The white face of a home battery module hides a steel wall, 536 mm wide and 240 mm high, and carries an accent strip whose colour changes from dealer to dealer. From the wall's centre, 3.9 mm tapping screws come through from inside at ±243, ±50 mm and at 0, +50 mm and stand 10.5 mm out, while cells leave no room to turn one at 0, -50 mm; the strip is a U, 10 mm wide and 2 mm thick, 237.8 mm long outside, with 12.8 mm legs that each end in an inward barb, 0.6 mm deep and 2.8 mm high. Other modules' fronts follow directly above and below, up to 80 mm of depth is free, the face sees daylight, damp and hands but bears no weight, it should not feed a fire, and we need 30,000 a year.

Moulded in white, flame-retardant PC-ABS of a UV-stabilised grade, which daylight does not soon yellow, the face needs no paint, and one tool forms the strip's seat and the screw bosses.

- **Shell:** 2.5 mm walls, 17 mm deep, with 15 mm rounded ends. Its height of 238.8 mm leaves 0.6 mm at top and bottom, so stacked fronts do not rub.
- **Ridge:** it rises 13 mm to suit the strip's legs, 108 mm right of centre. A 2 mm groove takes the strip flush, with 0.2 mm of play on each side at its foot. A catch at each end holds a barb, so a new colour needs only another strip. The ridge is hollow behind, because a solid one would sink as it cools. For the same reason it is only 16 mm wide, which leaves shoulders of 2.6 mm beside the groove; at 20 mm they would be 4.6 mm thick.
- **Bosses:** cored 15.3 mm deep for screws that reach in 10.5 mm, so no screw shows in front. Their walls are 2.5 mm thick at the root, as thick as the face, and a plain root, 3.2 mm at its thickest, would leave sink marks in it. So the core runs 0.8 mm into the face, and a groove just as deep and 2 mm wide rings each root; that leaves 2.7 mm, about as much as under a 1.5 mm rib. A sixth boss at 0, -50 mm has no screw; it rests on the wall and keeps the face from giving under a hand. Ribs of 1.5 mm join the bosses in pairs.

The model, in build123d:

```python
"""Front cover, lying on its back: the origin is the wall's centre, Y points up the wall and Z out of it."""

from math import radians, tan
from build123d import *

ON = (Align.CENTER, Align.CENTER, Align.MIN)
WIDTH = 536
HEIGHT = 240
FRONT_T, FRONT_R, FRONT_WALL, DRAFT = 17, 15, 2.5, 1
FRONT_H = HEIGHT - 1.2  # clear of the next tier's cover
RIDGE_X, RIDGE_W, RIDGE_H, RIDGE_R = 108, 16, 13, 12
STRIP_W, STRIP_T, STRIP_PLAY = 10, 2, 0.2
BARB, BARB_Z = 0.6, 3
FRONT_BOSSES = [(x, z) for x in (-243, 243, 0) for z in (50, -50)]
RELIEF_W, RELIEF_H = 2, 0.8  # groove round each boss's root, against sink marks


def front_body(inset):
    """All that lies within the front cover's outer (inset 0) or inner face."""
    half, face, crest = WIDTH / 2 - inset, FRONT_T - inset, FRONT_T + RIDGE_H
    ridge, lean = RIDGE_W / 2 - inset, tan(radians(DRAFT))
    with BuildPart() as body:
        with BuildSketch(Plane.XZ) as plan:
            Polygon((-half, 0), (half, 0), (half - face * lean, face), (RIDGE_X + ridge + 1, face), (RIDGE_X + ridge, crest),
                    (RIDGE_X - ridge, crest), (RIDGE_X - ridge - 1, face), (face * lean - half, face), align=None)
            left, *roots, right = plan.vertices().group_by(Axis.Y)[1].sort_by(Axis.X)
            fillet([left, right], FRONT_R - inset)
            fillet([v for v in plan.vertices() if any(v.distance_to(root) < 0.01 for root in roots)], RIDGE_R + inset)
        extrude(amount=HEIGHT, both=True)
        with BuildSketch():
            Rectangle(2 * WIDTH, FRONT_H - 2 * inset)
        extrude(amount=crest, taper=DRAFT, mode=Mode.INTERSECT)
        ends = body.faces().sort_by(Axis.Y)
        fillet([e for f in (ends[0], ends[-1]) for e in f.edges() if e.center().Z > 0.1], 0.8)
    return body.part


STRIP_END = FRONT_H / 2 - (FRONT_T + RIDGE_H) * tan(radians(DRAFT))
CATCH_SIZE = (STRIP_W + 2 * STRIP_PLAY, BARB_Z + 0.1)
CATCHES = [Plane((RIDGE_X, end * (STRIP_END - STRIP_T - BARB - STRIP_PLAY), FRONT_T + CATCH_SIZE[1] / 2), (1, 0, 0), (0, end, 0)) for end in (-1, 1)]

inner, groove = FRONT_T - FRONT_WALL, FRONT_T + RIDGE_H - STRIP_T
root = inner + RELIEF_H
land = 2 * (STRIP_END - STRIP_T)
with BuildPart() as room:
    Box(WIDTH, HEIGHT, inner, align=ON)
    with BuildSketch(Plane.XY.offset(inner)):
        Rectangle(WIDTH, land - 2 * STRIP_T)
    extrude(amount=groove - FRONT_WALL - inner, taper=DRAFT)
    add(front_body(FRONT_WALL), mode=Mode.INTERSECT)
with BuildPart() as channel_for_strip:
    with BuildSketch(Plane.XZ), Locations((RIDGE_X, FRONT_T)):
        half, open_half = CATCH_SIZE[0] / 2, CATCH_SIZE[0] / 2 + STRIP_PLAY
        Polygon((-half, 0), (half, 0), (open_half, RIDGE_H), (-open_half, RIDGE_H), align=None)
    extrude(amount=HEIGHT, both=True)
    with BuildSketch(Plane.XY.offset(FRONT_T)):
        Rectangle(WIDTH, land)
    extrude(amount=groove - FRONT_T, taper=DRAFT, mode=Mode.SUBTRACT)
with BuildPart() as cover:
    add(front_body(0))
    add(room, mode=Mode.SUBTRACT)
    add(channel_for_strip, mode=Mode.SUBTRACT)
    with Locations(*CATCHES):
        Box(*CATCH_SIZE, STRIP_T, align=ON, mode=Mode.SUBTRACT)
    with BuildSketch(Plane.XY.offset(inner)), Locations(*FRONT_BOSSES):
        Circle(4 + RELIEF_W)
    extrude(amount=RELIEF_H, taper=DRAFT, mode=Mode.SUBTRACT)
    with BuildSketch(Plane.XY.offset(root)), Locations(*[(x, 0) for x, _ in FRONT_BOSSES[::2]]):  # ribs between the bosses; they fill the groove where they cross it
        Rectangle(1.5, 2 * FRONT_BOSSES[0][1])
    extrude(amount=-7 - RELIEF_H, taper=DRAFT)
    with BuildSketch(Plane.XY.offset(root)), Locations(*FRONT_BOSSES):
        Circle(4)
    extrude(amount=-root, taper=DRAFT)
    with Locations(*FRONT_BOSSES):
        Cone(1.6, 1.45, root, align=ON, mode=Mode.SUBTRACT)

result = cover.part
```
